- Houses the electronics on top of a photon detector: dark, and earthed round 1 kV.
- Datum: the detector's axis; z 0 is the top of the arm it stands on.
- Arm: M3 threads on a 29 mm radius at 30, 150 and 270°. Threaded spacers go into them and clamp whatever lies between.
- A tube, 37.9 mm across, rises through the arm to z 4.5. It carries an O-ring of 1.5 mm cord in a 2 mm groove centred at z 1.7, made for a 38 mm bore.
- Inside: two round boards of 75 mm, with leads up to z 55.5.
- Lid: a 76.9 mm plug, 5 mm deep, with an O-ring for a 77 mm bore; three M3 screws at radius 42, at 0, 180 and 270°.
- A cable enters at the rear (90°), z 34, through a 16 mm hole with a split bush.
- Room: 100 mm across, 65 high.
- 200 a year.

Two O-rings need round, smooth bores in line with each other, so I turn the can from aluminium bar. Most of the bar becomes chips, but at 200 a year that is simpler than a drawn or cast cup that needs the same bores turned.

The lid's plug sets the 77 mm bore, which leaves 1 mm round the boards. The outside is 92 mm. The 7.5 mm wall is there for the lid's threads: at radius 42 an M3 thread keeps 2 mm of metal inside and 2.5 outside.

The floor is 3 mm thick with a 38 mm hole. Above its 0.5 mm lead-in chamfer, 2.5 mm of straight bore remain, just enough to cover the tube's 2 mm ring groove. Three 3.4 mm holes let the spacers clamp the floor to the arm. The rim has a chamfer 1.2 mm deep, so that the lid's ring slides in uncut.

At 61.5 mm high the can holds leads and plug with 1 mm between them. The inside is painted black, except the 38 mm hole and the top 6 mm of the 77 mm bore: tube and plug have only 0.05 mm of room all round, which a coat of paint can fill. The underside, the rim and the lid's threads stay bare too, to carry the earth. Four grooves, 0.5 mm deep, run round the outside.

CAD program (FreeCAD, mm):

```python
"""Can. Its axis is the detector's; z 176 here is the brief's z 0, the top of the arm."""

from math import cos, radians, sin

import FreeCAD as App
import Part
from FreeCAD import Vector

UP = Vector(0, 0, 1)
BACK = Vector(0, 1, 0)
PORT = 6.35  # 1/4-28 flat-bottom fluid port
PITCH = {3: 0.5, 4: 0.7, 5: 0.5, PORT: 0.907}
CORE = {3: 2.5, 4: 3.3, 5: 4.5, PORT: 5.45}
CLEARANCE = {3: 3.4, 4: 4.5}


def seats(facing, *points):
    """Places of fasteners: z points out of the work."""
    return [App.Placement(p, App.Rotation(UP, facing)) for p in points]


def polar(r, angles, z=0):
    return [Vector(r * cos(radians(a)), r * sin(radians(a)), z) for a in angles]


SHEET = 2
CAN_D, CAN_BORE, CAN_Z, CAN_TOP, CAN_FLOOR = 92, 77, 176, 237.5, 3
GROOVE_Z, GROOVE_W, GROOVE_D, LID_SCREW_R = (184, 195, 209, 228), 1, 91, 42
NECK_PILOT = 38
CAN_LEAD_Z = 210
CAN_PLUG_D = 16
CAN_PLUG_SEAT, = seats(BACK, Vector(0, CAN_D / 2, CAN_LEAD_Z))
DISC_SEATS = seats(UP, *polar(29, (30, 150, 270), CAN_Z + CAN_FLOOR))
LID_SEATS = seats(UP, *polar(LID_SCREW_R, (180, 270, 0), CAN_TOP + SHEET))


def turned(*points):
    """A round piece from half its section, as (radius, z)."""
    section = [Vector(r, 0, z) for r, z in points]
    face = Part.Face(Part.makePolygon(section + section[:1]))
    return face.revolve(Vector(0, 0, 0), UP, 360)


def drill(shape, at, d, depth, below=0):
    for s in at:
        tool = Part.makeCylinder(d / 2, depth, Vector(0, 0, -below - depth))
        shape = shape.cut(tool.transformed(s.toMatrix()))
    return shape


def tap_blind(shape, at, size, depth, below=0, spare=3):
    """spare: pitches of core hole under the thread."""
    shape = drill(shape, at, size, depth, below)
    return drill(shape, at, CORE[size], depth + spare * PITCH[size], below)


outer, bore, floor = CAN_D / 2, CAN_BORE / 2, CAN_Z + CAN_FLOOR
can = turned((NECK_PILOT / 2, CAN_Z + 0.5), (NECK_PILOT / 2 + 0.5, CAN_Z), (outer - 0.5, CAN_Z), (outer, CAN_Z + 0.5), (outer, CAN_TOP - 0.5), (outer - 0.5, CAN_TOP),
             (bore + 0.6, CAN_TOP), (bore, CAN_TOP - 1.2), (bore, floor), (NECK_PILOT / 2, floor))
for z in GROOVE_Z:
    low, high = z - GROOVE_W / 2, z + GROOVE_W / 2
    can = can.cut(turned((GROOVE_D / 2, low), (outer + 1, low), (outer + 1, high), (GROOVE_D / 2, high)))
can = tap_blind(can, LID_SEATS, 3, 7, SHEET)
can = drill(can, DISC_SEATS, CLEARANCE[3], CAN_FLOOR)
can = drill(can, [CAN_PLUG_SEAT], CAN_PLUG_D, 10 + 1, -1)  # starts 1 mm outside the wall

result = can
Part.show(result)
```
